For the fixed end of a small curling link in a robot finger, we need the pivot that the link turns on. The link is stainless sheet, 1 mm thick, with a 2.1 mm hole in an eye 4.5 mm wide. The pivot is held by a stainless plate 1.5 mm thick with a reamed 2.00 mm hole. The link lies 0.2 mm off the plate's near face, and a gear motor's housing touches the far face, so nothing may stand out there. The link pushes or pulls across the pivot with up to 95 N, swings at every grip, gets no oil and must not come off sideways. Each robot takes ten, which makes 500 a year.

A headed pin does it in one piece. The shank is 2.03 mm thick, a press fit in the 2.00 mm hole, and still leaves the link 0.07 mm to turn. The head, 3.8 mm across and 0.8 mm thick, keeps the link on.

Under the head the shank is 2.7 mm long: 0.1 mm of play, 1 mm of link, the 0.2 mm gap and 1.4 mm in the plate. It ends 0.1 mm short of the motor.

The link's middle is 0.7 mm from the plate, so 95 N bends the shank with 67 N mm, or about 81 MPa. Brass C360 stands that, and it runs dry on stainless steel without seizing, as a stainless pin might. It also turns cleanly at this size, straight from bar, with 0.2 mm chamfers that lead it into the hole.

CAD program (FreeCAD, mm):

```python
"""Anchor pin. Its head lies at z = 0."""

import FreeCAD as App
import Part
from FreeCAD import Vector

LINK_PIN = 2
ANCHOR_PIN = LINK_PIN + 0.03
PIN_LENGTHS = (4, 2.7)


def half_section(*corners):
    """The section of a round piece through (r, z), or (r, z, chamfer)."""
    points = []
    for before, corner, after in zip(corners[-1:] + corners, corners, corners[1:] + corners[:1]):
        p = Vector(corner[0], 0, corner[1])
        if len(corner) > 2:
            for q in (before, after):
                direction = Vector(q[0], 0, q[1]) - p
                direction.normalize()
                points.append(p + direction * corner[2])
        else:
            points.append(p)
    return Part.Face(Part.makePolygon(points + points[:1]))


diameter = ANCHOR_PIN
length = PIN_LENGTHS[1]

section = half_section((0, -0.8), (1.9, -0.8, 0.2), (1.9, 0), (diameter / 2, 0), (diameter / 2, length, 0.2), (0, length))
pin = section.revolve(Vector(0, 0, 0), Vector(0, 0, 1), 360)

result = pin
Part.show(result)
```
